Behind the sloping face of a pH meter, a bought display of 144 x 109 x 6 mm and 190 g must be held against a foam frame and kept from shifting sideways. Taking the middle of the display's back as datum (x right, y up, z toward the viewer), the lid offers four bosses for 2.9 mm thread-forming screws at x ±80, y ±25, 6 mm across, ending at z 0; with the display's back at that level, the 1.5 mm foam is squeezed to 1 mm. Ten wires leave the display's back near x 22, y 0, a rib of the lid runs at y 58.7 and a circuit board begins at y -64; 5,000 a year, at 5 to 60 °C.

The display has to be located on all four sides and pressed forward without strain on its glass. A shallow open frame does this, injection-moulded in ABS so that rim, floor and screw ears come in one piece.

The rim is 2 mm thick and 3 mm high, so it grips half the display's depth, with 0.2 mm of room on each side. The floor is also 2 mm thick. It bears on a 10 mm border of the display's back and leaves a 124 x 89 mm opening, through which the wires pass freely.

Four ears reach out to the bosses. Their faces are level with the floor's, so they land on the bosses just as the display's back reaches z 0. From there, tightening a screw clamps ear to boss and doesn't squeeze the foam or the panel further. The ears are 9 mm wide round 3.2 mm holes, which leaves 2.9 mm of plastic beside each screw.

The model, in FreeCAD:

```python
"""Retainer."""

import FreeCAD as App
import Part
from FreeCAD import Vector

VIEW_Y = 29
DISPLAY = (144, 109, 6)
CLEAR = 3.2
RETAINER_SCREWS = [(x, VIEW_Y + y) for x in (-80, 80) for y in (-25, 25)]


def disc(d, z0, z1, spots):
    """Round bosses or holes."""
    return [Part.makeCylinder(d / 2, abs(z1 - z0), Vector(x, y, min(z0, z1))) for x, y in spots]


def slab(size, corner, z0, z1):
    """Blocks or pockets, with round corners if a radius is given."""
    width, depth = size[:2]
    block = Part.makeBox(width, depth, abs(z1 - z0), Vector(-width / 2, -depth / 2, min(z0, z1)))
    if corner:
        block = block.makeFillet(corner, [e for e in block.Edges if e.BoundBox.ZLength > 0.1])
    return block


def slot(length, width, y, z0, z1):
    """A bar along x with round ends, length between the end centres."""
    x, r = length / 2, width / 2
    edges = [
        Part.LineSegment(Vector(-x, y - r, z0), Vector(x, y - r, z0)),
        Part.Arc(Vector(x, y - r, z0), Vector(x + r, y, z0), Vector(x, y + r, z0)),
        Part.LineSegment(Vector(x, y + r, z0), Vector(-x, y + r, z0)),
        Part.Arc(Vector(-x, y + r, z0), Vector(-x - r, y, z0), Vector(-x, y - r, z0)),
    ]
    wire = Part.Wire([edge.toShape() for edge in edges])
    return Part.Face(wire).extrude(Vector(0, 0, z1 - z0))


def grown(size, by):
    return size[0] + 2 * by, size[1] + 2 * by


ears = [(x, y - VIEW_Y) for x, y in RETAINER_SCREWS]

rim = slab(grown(DISPLAY, 2.2), 2.5, 0, 3).cut(slab(grown(DISPLAY, 0.2), 0.5, 0, 3))

plate = slab(grown(DISPLAY, 2.2), 2.5, -2, 0)
plate = plate.multiFuse([slot(2 * ears[-1][0], 9, y, -2, 0) for _, y in ears[:2]]).removeSplitter()
plate = plate.cut(slab(grown(DISPLAY, -10), 6, -2, 0))

retainer = rim.fuse(plate).removeSplitter()
retainer = retainer.cut(disc(CLEAR, 0, -2, ears))

result = retainer
Part.show(result)
```
